Design the housing for an operator's controls, 20 a year. Datum: the centre of its front, as the operator sees it.

- Touch panel, 160 × 130 mm, 35 mm left and 38 up; its body, 129 × 99 mm, goes 38 mm deep. Four M4 screws at 146 × 116.
- Three 22 mm controls, 88 mm below centre, at 100 and 35 left and 68 right; 36 mm deep behind the front, plus wires.
- A signal tower with a 22 mm stem on top, 25 mm right, at mid-depth.
- A 50 mm square post, welded below at the centre; cables come up through a bush for a 34 mm hole.
- A rear lid, 266.9 mm wide and 286 mm high, with 20 mm lips, held by two 4.8 mm screws a side, 100 mm above and below centre, 12 mm from the rear edge.

It stands in a dusty hall and is used by hand all day.

Everything mounts on flat faces, so a folded tray does it: a cross cut by laser from 1.5 mm DC01 sheet, with four sides folded back. Sheet work needs no tool for 20 a year, and every opening is cut in the flat.

The front is 271 × 290 mm, which spaces the controls clear of the panel. The depth is 72 mm: the panel's body takes 38, and the rest is for plugs and wires in front of the lid.

The panel's window is 130 × 100 mm, with 4.5 mm screw holes around it. The controls and the tower get 22.5 mm holes, and the bush 34 mm, inside the post's outline. Four 5.3 mm holes in the sides pass the lid's screws. At the folds the sides stop 4 mm short of the outer corners, so the folds don't foul each other. Over the whole depth, that would leave an open slot 3.5 mm wide down each corner, which lets in too much dust for this hall, and the bottom, which carries the tray, would be held by its front fold alone. So the sides run to 2 mm from the corners beyond the folds, and the corners are welded shut, with the notches at the folds, and ground flush, inside too, where the lid goes in. The tray is welded to the post and powder-coated with it.

A tray 270 mm wide would be 267 mm inside and leave the lid 0.05 mm a side, and the powder on tray and lid takes about 0.14. The tray is therefore 271 mm wide; that leaves 0.55 mm a side, and about 0.4 after coating. This gap runs all round the lid, about 1.1 m, and would let in dust as well, so it is filled with a bead of neutral silicone once the lid is screwed on; the bead is cut to open the lid and laid anew.

CAD program (build123d, mm):

```python
"""Console."""

import math
from functools import cache
from typing import NamedTuple
from build123d import *

PITCH = {3: 0.5, 4: 0.7, 5: 0.8, 6: 1, 8: 1.25, 10: 1.5, 12: 1.75, 16: 2, 20: 2.5}
TAP_DRILL = {3: 2.5, 4: 3.3, 5: 4.2, 6: 5, 8: 6.8, 10: 8.5, 12: 10.2, 16: 14, 20: 17.5}
CLEAR = {3: 3.4, 4: 4.5, 5: 5.5, 6: 6.6, 8: 9, 10: 11, 12: 13.5, 16: 17.5, 20: 22}
DRILL_POINT = 118


class Holes(NamedTuple):
    """A pattern of holes. The plane lies on the mouths and its z points out of the metal."""
    at: Plane
    points: list
    d: float
    depth: float
    kind: str = "drill"  # drill, tap or ream
    blind: bool = False
    sink: tuple = None  # counterbore: diameter, depth
    fine: float = 0  # the pitch of a fine thread

    def pitch(self):
        return self.fine or PITCH[self.d]


def corners(wide, high, x=0, y=0):
    return [(x + i * wide / 2, y + j * high / 2) for i, j in ((1, 1), (-1, 1), (-1, -1), (1, -1))]


def facing(way, x=0, y=0, z=0):
    """The plane through a point that looks along +X, -Y and so on."""
    sign = 1 if way[0] == "+" else -1
    normal, across = {"X": ((sign, 0, 0), (0, 1, 0)), "Y": ((0, sign, 0), (1, 0, 0)), "Z": ((0, 0, sign), (1, 0, 0))}[way[1]]
    return Plane((x, y, z), x_dir=across, z_dir=normal)


CABLE_BUSH = (34, 25, 10)
CONSOLE, CONSOLE_SHEET = (271, 290, 72), 1.5
HMI = (160, 130, 10)
HMI_AT = (-35, 38)
BUTTON_X = (-100, -35, 68)
BUTTON_Z = -88
BUTTON_HOLE = 22.5
BEACON_X = 25


def turn(profile, at=Plane.XY, mode=Mode.ADD):
    """Revolves (radius, height) corners about the plane's z; a third number rounds that corner."""
    with BuildSketch(Plane(at.origin, x_dir=at.x_dir, z_dir=-at.y_dir)) as section:
        shape(profile)
    revolve(section.sketch, Axis(at.origin, at.z_dir), mode=mode)


def shape(points, mode=Mode.ADD):
    """A sketch region through corners (x, y) or (x, y, radius)."""
    area = sum(a[0] * b[1] - a[1] * b[0] for a, b in zip(points, [*points[1:], points[0]]))
    face = Face(Wire.make_polygon([p[:2] for p in (points if area > 0 else points[::-1])]))
    for x, y, radius in (p for p in points if len(p) > 2 and p[2]):
        face = face.fillet_2d(radius, [face.vertices().sort_by_distance((x, y, 0))[0]])
    add(face, mode=mode)


def prism(points, start, end, at=Plane.XY, mode=Mode.ADD):
    with BuildSketch(at.offset(start)) as section:
        shape(points)
    extrude(section.sketch, end - start, dir=at.z_dir, mode=mode)


def oblong(wide, high, radius=0, x=0, y=0):
    return [(*p, radius) for p in corners(wide, high, x, y)]


def drilled_depth(holes):
    """How deep the full diameter of the drill goes in a blind hole."""
    return holes.depth + (3 * holes.pitch() if holes.kind == "tap" else 1 if holes.kind == "ream" else 0)


def drilled_size(holes):
    return (holes.d - holes.fine if holes.fine else TAP_DRILL[holes.d]) if holes.kind == "tap" else holes.d - 0.2 if holes.kind == "ream" else holes.d


def drill(*patterns):
    for holes in patterns:
        r, top = holes.d / 2, -holes.sink[1] if holes.sink else 0
        profile = [(0, 0)] + ([(holes.sink[0] / 2, 0), (holes.sink[0] / 2, top)] if holes.sink else []) + [(r, top), (r, -holes.depth)]
        if holes.blind:
            core, floor = drilled_size(holes) / 2 if holes.kind == "tap" else r, -drilled_depth(holes)
            profile = profile[:-1] + [(r, -holes.depth), (core, -holes.depth)] * (holes.kind == "tap") + [(core, floor), (0, floor - core / math.tan(math.radians(DRILL_POINT / 2)))]
        else:
            profile += [(0, -holes.depth)]
        with BuildPart() as bit:
            turn(profile)
        add([holes.at.location * Pos(x, y) * bit.part for x, y in holes.points], mode=Mode.SUBTRACT)


def folded(line, thick, wide):
    """A sheet along z whose outside follows the line in x and y and bends to the right, at a radius of one thickness inside."""
    at = [complex(*p) for p in line]
    inward = [-1j * (b - a) / abs(b - a) for a, b in zip(at, at[1:])]
    inner = [p + thick * (a + b) / (1 + (a / b).real) for p, a, b in zip(at, [inward[0], *inward], [*inward, inward[-1]])]
    radii = [0, *[thick] * (len(at) - 2), 0]
    prism([(p.real, p.imag, 2 * r) for p, r in zip(at, radii)] + [(p.real, p.imag, r) for p, r in zip(inner[::-1], radii)], 0, wide)


HMI_WINDOW, HMI_POINTS = oblong(HMI[0] - 30, HMI[1] - 30, 1, *HMI_AT), corners(HMI[0] - 14, HMI[1] - 14, *HMI_AT)
CORNER_GAP, SEAM_GAP = 2 * CONSOLE_SHEET + 1, CONSOLE_SHEET + 0.5  # from the outer corners to the sides' ends: at the folds, and beyond them
LID_SCREW_Z = (-100, 100)
LID_SCREW_DEEP, LID_HOLES, POST_HOLE = CONSOLE[2] - 12, (5.3, 3.7), CABLE_BUSH[0]


def channel(wide, deep, long, at):
    """A sheet folded to a U, with its back on the plane and its legs along the plane's z."""
    with BuildPart() as fold:
        folded([(wide / 2, deep), (wide / 2, 0), (-wide / 2, 0), (-wide / 2, deep)], CONSOLE_SHEET, long)
    add(at.location * Rot(90, 0, 0) * Pos(0, 0, -long / 2) * fold.part)


@cache
def make_console():
    """A tray with its face on z = 0 and its four sides along +z, away from the operator. The origin is the centre of the front; x runs to the operator's left, y up."""
    wide, high, deep = CONSOLE
    with BuildPart() as tray:
        channel(wide, deep, high - 2 * CORNER_GAP, Plane.XY)
        channel(high, deep, wide - 2 * CORNER_GAP, Plane.XY.rotated((0, 0, 90)))
        for side in (1, -1):  # beyond the folds the sides run closer; the welds that shut the corners are left out
            prism(oblong(CONSOLE_SHEET, high - 2 * SEAM_GAP, 0, side * (wide - CONSOLE_SHEET) / 2), 2 * CONSOLE_SHEET, deep)
            prism(oblong(wide - 2 * SEAM_GAP, CONSOLE_SHEET, 0, 0, side * (high - CONSOLE_SHEET) / 2), 2 * CONSOLE_SHEET, deep)
        prism([(-x, y, r) for x, y, r in HMI_WINDOW], -1, 3, mode=Mode.SUBTRACT)
        drill(Holes(facing("+Z", z=3), [(-x, y) for x, y in HMI_POINTS], CLEAR[4], 4))
        drill(Holes(facing("+Z", z=3), [(-x, BUTTON_Z) for x in BUTTON_X], BUTTON_HOLE, 4), Holes(facing("+Y", -BEACON_X, high / 2, deep / 2), [(0, 0)], BUTTON_HOLE, 3), Holes(facing("-Y", 0, -high / 2, deep / 2), [(0, 0)], POST_HOLE, 3),
              *(Holes(facing(way, side * wide / 2, 0, LID_SCREW_DEEP), [(y, 0) for y in LID_SCREW_Z], LID_HOLES[0], 3) for way, side in (("+X", 1), ("-X", -1))))
    return tray.part


result = make_console()
```
